A satellite's momentum wheel runs in an evacuated housing while it is tested on the ground, and this part closes the housing over the rotor, so it bears 1 bar from outside. It seats on a flat round base, 340 mm across, with a 2 mm O-ring in a groove from 309.2 to 314.8 mm diameter and sixteen M4 threads on a 328 mm circle. Measured from that face, the spinning rim is 290 mm across and reaches 72 mm high, and the fixed axle's screw in the middle reaches 81 mm; one cover a year is needed, as light as the pressure allows.

Pressure decides the form. A flat top of 2 mm sheet, held at 148 mm radius, would see 0.75 × 0.1 × 148² / 2² = 410 MPa, twice what aluminium 5052 stands. I therefore slope the crown: a cone rises 30 mm from the side wall to a flat middle of only 55 mm radius, which by the same sum sees 57 MPa.

The shape is round and one is needed, so it is spun from 2 mm sheet over a mandrel. Its corners get 6 mm radii. At the flange that curve ends at 154 mm radius, just inside the O-ring's groove, so the seal meets flat metal all round.

The side wall is 296 mm inside, 3 mm clear of the rim, and the crown's inside stands 108 mm above the base. Sixteen 4.5 mm holes are drilled in a jig. The outside is painted black.

The model, in CadQuery:

```python
"""Wheel cover, drawn crown down: the crown's inside is at z = 0, and the flange's face that seats on the base is at z = 108."""

import math
import cadquery as cq

CLEAR = {3: 3.4, 4: 4.5, 5: 5.5, 6: 6.6, 8: 9, 12: 12.5, 20: 20.5}
BASE_R = 170
COVER_BOLTS = (164, 16, 0)
COVER_T, COVER_H = 2, 108  # bears 1 bar from outside
COVER = [(0, 0), (55, 0), (148, 30), (148, COVER_H), (BASE_R, COVER_H)]


def polar(radius, angle):
    return radius * math.cos(math.radians(angle)), radius * math.sin(math.radians(angle))


def circle_of(radius, number, first):
    return [polar(radius, first + 360 * k / number) for k in range(number)]


def mandrel(corners, t):
    """The inside of a spun piece, its corners rounded to three thicknesses."""
    points = [cq.Vector(x, y) for x, y in corners]
    ways = [(b - a).normalized() for a, b in zip(points, points[1:])]
    inside = [points[0]]
    for corner, u, v in zip(points[1:-1], ways, ways[1:]):
        setback = 3 * t * math.tan(u.getAngle(v) / 2)
        inside += [corner - u * setback, corner + v * setback]
    return inside + [points[-1]], ways


def trace(line, points):
    """Straight runs joined by tangent arcs."""
    for run_end, arc_end in zip(points[1::2], points[2::2]):
        line = line.lineTo(run_end.x, run_end.y).tangentArcPoint(arc_end, relative=False)
    return line.lineTo(points[-1].x, points[-1].y)


def spun_shell(corners, t, *patterns):
    inside, ways = mandrel(corners, t)
    # each straight run has two ends, both moved out by the thickness
    normals = [cq.Vector(w.y, -w.x) for w in ways for _ in range(2)]
    outside = [p + n * t for p, n in zip(inside, normals)][::-1]

    profile = trace(cq.Workplane("XZ").moveTo(inside[0].x, inside[0].y), inside)
    profile = trace(profile.lineTo(outside[0].x, outside[0].y), outside).close()
    shell = profile.revolve(360, (0, 0, 0), (0, 1, 0))
    for pattern, d in patterns:
        shell = (
            shell.copyWorkplane(cq.Workplane("XY"))
            .pushPoints(circle_of(*pattern))
            .circle(d / 2)
            .cutThruAll()
        )
    return shell


result = spun_shell(COVER, COVER_T, (COVER_BOLTS, CLEAR[4]))
```
